A roller arm under a pallet truck's fork rocks through 55° at every lift, on a pin that puts up to 55 kN into the fork. From the fork's middle, the arm's 25 mm bores fill the space from 36.5 to 66.5 mm on each side, and 25 mm bushes in the fork's flanges follow from 67.5 to 84 mm. The flanges end at 85 mm, and nothing may stand out beyond them, since pallet runners pass there. The pin has to turn with the arm, so that only the bushes wear, and must come out sideways. Need: 400 a year, for indoor use without greasing.

Each bush takes 27.5 kN. Counted from its middle to the middle of the arm's bore, the lever is 24 mm, so the pin bends with about 660 N m. At its weakest section, through a cross hole turned the worst way, that gives some 730 MPa. Mild steel would bend, so the pin is 42CrMo4, turned over size, hardened through and ground. The hard ground surface also suits dry bushes.

It is a plain 24.95 mm rod, 170 mm long, so it ends flush with both flanges and fills both bushes. Heads or clips would stand in the pallet runners' way. Instead, one 6 mm cross hole, 46.5 mm from the middle, takes a spring pin through the arm. That makes the pin turn with the arm and keeps it in place endwise. It is drilled before hardening. Chamfers of 1 mm protect the bushes as the pin goes in.

CAD program (build123d, mm):

```python
"""Pivot pin."""

import math
from build123d import *

SIDES = (1, -1)  # left, right
PLAY = 0.05
FORK_W = 170
ARM_GAP = 113
ARM_EAR_T = 20
ARM_EAR_Y = (ARM_GAP - ARM_EAR_T) / 2
PIVOT_D = 25
E_CLIPS = {15: (29, 1.5), 24: (44, 2)}  # DIN 6799: groove, outside, thickness


def sin(degrees):
    return math.sin(math.radians(degrees))


def tan(degrees):
    return math.tan(math.radians(degrees))


def track(points, closed=False):
    """Lines through points (u, v); a third number rounds that corner."""
    spots, corners = [Vector(p[0], p[1]) for p in points], []
    for k, p in enumerate(points):
        here = spots[k]
        if len(p) < 3:
            corners.append((here, None, here))
            continue
        back, on = (spots[k - 1] - here).normalized(), (spots[(k + 1) % len(spots)] - here).normalized()
        half = back.get_angle(on) / 2
        reach = p[2] / tan(half)
        corners.append((here + back * reach, here + (back + on).normalized() * (p[2] / sin(half) - p[2]), here + on * reach))
    edges = []
    for k, (start, middle, end) in enumerate(corners):
        if middle is not None:
            edges.append(Edge.make_three_point_arc(start, middle, end))
        following = corners[(k + 1) % len(corners)][0]
        if (closed or k < len(corners) - 1) and (following - end).length > 1e-6:
            edges.append(Edge.make_line(end, following))
    return Wire(edges)


def outline(points):
    return Face(track(points, closed=True))


CUT = Mode.SUBTRACT


def bosses(plane, spots, d, start, end, mode=Mode.ADD):
    discs = [plane.offset(min(start, end)) * Face(Wire.make_circle(d / 2, Plane((u, v, 0)))) for u, v in spots]
    extrude(discs, abs(end - start), dir=plane.z_dir, mode=mode)


def holes(plane, spots, d, start, end):
    bosses(plane, spots, d, start, end, CUT)


def turned(profile, mode=Mode.ADD, plane=Plane.XY):
    """A half section (r, z), revolved about the plane's normal."""
    revolve(plane.location * (Plane.XZ * outline(profile)), Axis(plane.origin, plane.z_dir), mode=mode)


def ring(bore, d, z0, z1, chamfer=0.0):
    """The half section of a ring or, without a bore, of a rod."""
    c, r = chamfer, d / 2
    return [(bore / 2, z0), *([(r - c, z0), (r, z0 + c), (r, z1 - c), (r - c, z1)] if c else [(r, z0), (r, z1)]), (bore / 2, z1)]


def pin(d, z0, z1, clip=None, clip_z=0.0, ends=SIDES):
    """A ground pin along z; with a clip's size, it has a groove outward of clip_z at those ends."""
    turned(ring(0, d - PLAY, z0, z1, 1))
    for s in ends * bool(clip):
        turned(ring(clip, d + 1, s * clip_z - s * 0.025, s * (clip_z + E_CLIPS[clip][1] + 0.025)), CUT)


with BuildPart() as part:
    pin(PIVOT_D, -FORK_W / 2, FORK_W / 2)
    holes(Plane.YZ, [(0, ARM_EAR_Y)], 6, -PIVOT_D, PIVOT_D)

result = part.part
```
